A robot vacuum has one push button in its lid, with a glowing ring round it. This part carries the button and brings the light up. Heights are above the floor, radii from the button's axis.

- The lid's face has a 24.2 mm hole and spans 76.5 to 78. The carrier plate below it, 75 to 76.5, has a 26.4 mm hole.
- The button is 20.2 mm across, with guide ribs reaching radius 10.35. Its skirt ends at 73.1 and its 4.8 mm stem at 70.3. It travels 1.0 mm down.
- A return spring, 6.4 mm across and 1.6 N, pushes the button up from this part. A 6 mm screw flange on the stem's end stops it from below.
- Four lamps shine up from a board at 58.2, at radius 10.5.
- Pressing takes about 4 N.

Yearly need: 60,000.

One piece has to pass light and act as a bearing, so I mould it in translucent polycarbonate, which is tough enough for a thin floor that is loaded at every press.

It is a cup. The bore, 21 mm at the floor and 21.2 mm at the top, guides the button's ribs with 0.16 to 0.17 mm of play on the radius at the skirt. The floor, 70.3 to 71.5, carries the spring on top and stops the screw's flange underneath, so the spring's force closes within the part. A 5 mm hole passes the stem. With the button pressed, the skirt is still 0.6 mm above the floor.

The lamps sit under the wall's inner edge. Light enters through the floor, rises in the 1.4 mm wall and leaves at the top as a ring 1.4 mm wide.

A flange 26 mm across fills the carrier's thickness. It bears up against the lid's face, where it is glued, and sets the ring's top flush at 78.

The part in OpenSCAD (millimetres):

```openscad
// Light ring.

$fn = 96;

BOSS = 4.8;
TOP = 78;
LID_T = 1.5;
LID_UNDER = TOP - 2 * LID_T;
RING_D = 24;
RING_BORE = 21;
RING_FOOT = 70.3;
RING_FLOOR = 71.5;

r = RING_D / 2;
bore = RING_BORE / 2;
flange = LID_UNDER + LID_T;

// a cup in the lid; its floor carries the button and gathers the lamps' light
module ring() {
    rotate_extrude()
        polygon([
            [bore + 0.1, TOP],
            [r, TOP],
            [r, flange],
            [r + 1, flange],
            [r + 1, LID_UNDER],
            [r, LID_UNDER],
            [r - 0.1, RING_FOOT],
            [BOSS / 2 + 0.1, RING_FOOT],
            [BOSS / 2 + 0.1, RING_FLOOR],
            [bore, RING_FLOOR]
        ]);
}

ring();
```
